Wanted: a 3.5-inch propeller for a ducted camera drone, turning anticlockwise seen from above. It should lift about 850 g at 34,000 rpm with no more than 0.1 N m.

It rests on the motor's crown, 10 mm wide, which is height 0 here. The shaft has a ground seat of 4.98 mm up to 4.1 mm, then an M5 thread that ends at 12.3 mm. A flanged nut, 5.9 mm high and 10.4 mm wide, goes on top.

The duct's bore has a radius of 46.1 mm, and its band shields heights from -1.4 to 10.3 mm; the blades must turn inside that. Hirers will clip walls and twigs, so this is a consumable: it should bend before it shatters, cost little and need no balancing by the user. 10,000 a year.

A cheap consumable with twisted blades is a job for injection moulding, and polycarbonate is tough enough to bend in a strike.

The radius is 44.5 mm, which leaves 1.6 mm to the duct. Three wide blades fill the small disc: the chord grows from 8 mm near the hub to 16.3 mm at 38 mm radius. The angle falls from 37° to about 17°, for a pitch near 85 mm. The tips move at 158 m/s, so the blades thin outward from 2.7 to 1.15 mm, flare into the hub, and keep their sections nearly in line, so that the spin pulls them more than it bends them. The edges are round and about 1 mm thick, so that the melt fills them.

The hub is 10.6 mm wide and 6 mm high; with the nut it ends 0.4 mm below the end of the thread. Its 5 mm bore fits the ground seat closely. Thrust and torque are to be tested.

CAD program (CadQuery, mm):

```python
"""Propeller CCW."""

from math import cos, pi, radians, sin, tan
import cadquery as cq

LEAD_IN = 0.3  # chamfer at the lower end of the bore
PROP_R, BLADES, HUB_D, HUB_H, HUB_BORE = 44.5, 3, 10.6, 6, 5
EDGE_T = 1.05  # round edges that the melt fills
BLADE = [(3, 8.8, 26, 4, 3, 0, 2.95), (7.5, 8, 37, 2.7, 1.5, 0.1, 2.9), (14, 10.6, 37, 1.7, EDGE_T, 0.4, 3),
         (22, 13.8, 30, 1.45, EDGE_T, 0.7, 3.1), (30, 15.8, 24, 1.3, EDGE_T, 0.6, 3.3), (38, 16.3, 19.5, 1.2, EDGE_T, 0.3, 3.5), (45, 15.4, 17, 1.15, EDGE_T, -0.3, 3.7)]
CAMBER, TIP_R, TIP_FLARE = 0.045, 1.6, 12


def polar(r, angle, centre=(0, 0)):
    return centre[0] + r * cos(radians(angle)), centre[1] + r * sin(radians(angle))


def blade_line(row, side, hand):
    """Points from the trailing to the leading edge of a blade's section: its back (1), its camber line (0) or its face (-1)."""
    r, chord, pitch, thick, edge, lead, height = row
    points = []
    for t in (0, 0.2, 0.45, 0.7, 0.9, 1):
        along, arch = (t - 0.5) * (chord - edge), 4 * CAMBER * chord * t * (1 - t)
        half = (edge + (thick - edge) * sin(pi * t ** 1.4)) / 2
        y, z = polar(along, pitch, polar(arch + side * half, pitch + 90, (lead, height)))
        points.append(cq.Vector(r, hand * y, z))
    return points


def blade_section(row, hand):
    back, face = blade_line(row, 1, hand), blade_line(row, -1, hand)
    camber, nose = blade_line(row, 0, hand), cq.Vector(0, *polar(row[4] / 2, 90 + hand * (row[2] - 90)))
    return (
        cq.Workplane("XY")
        .spline(back)
        .threePointArc(camber[-1] + nose, face[-1])
        .spline(face[::-1])
        .threePointArc(camber[0] - nose, back[0])
        .wire()
        .val()
    )


def make_blade(hand):
    tip_w = BLADE[-1][1] * cos(radians(BLADE[-1][2])) + 0.3
    middle = hand * BLADE[-1][5]
    disc = (
        cq.Workplane("XY", origin=(0, 0, -3 * HUB_H))
        .circle(PROP_R)
        .extrude(6 * HUB_H)
        .rotate((0, 0, 0), (0, 0, 1), 180)
    )
    sweep_room = (
        cq.Workplane("XY", origin=(0, 0, -3 * HUB_H))
        .polyline([(0, middle - tip_w / 2 - TIP_FLARE), (PROP_R + 1, middle - tip_w / 2 + 0.4),
                   (PROP_R + 1, middle + tip_w / 2 - 0.4), (0, middle + tip_w / 2 + TIP_FLARE)])
        .close()
        .extrude(6 * HUB_H)
        .intersect(disc)
        .edges("|Z")
        .edges("not <X")
        .fillet(TIP_R)
    )
    blade = cq.Solid.makeLoft([blade_section(row, hand) for row in BLADE])
    return cq.Workplane(obj=blade).intersect(sweep_room)


hand = 1

hub_end_r = HUB_D / 2 - HUB_H / 2 * tan(radians(1))
propeller = (
    cq.Workplane("XZ")
    .polyline([(0, 0), (hub_end_r, 0), (HUB_D / 2, HUB_H / 2), (hub_end_r, HUB_H), (0, HUB_H)])
    .close()
    .revolve(360, (0, 0), (0, 1))
    .faces("<Z")
    .workplane(origin=(0, 0, 0))
    .cskHole(HUB_BORE, HUB_BORE + 2 * LEAD_IN, 90)
)

blade = make_blade(hand)
for i in range(BLADES):
    propeller = propeller.union(blade.rotate((0, 0, 0), (0, 0, 1), i * 360 / BLADES))

result = propeller
```
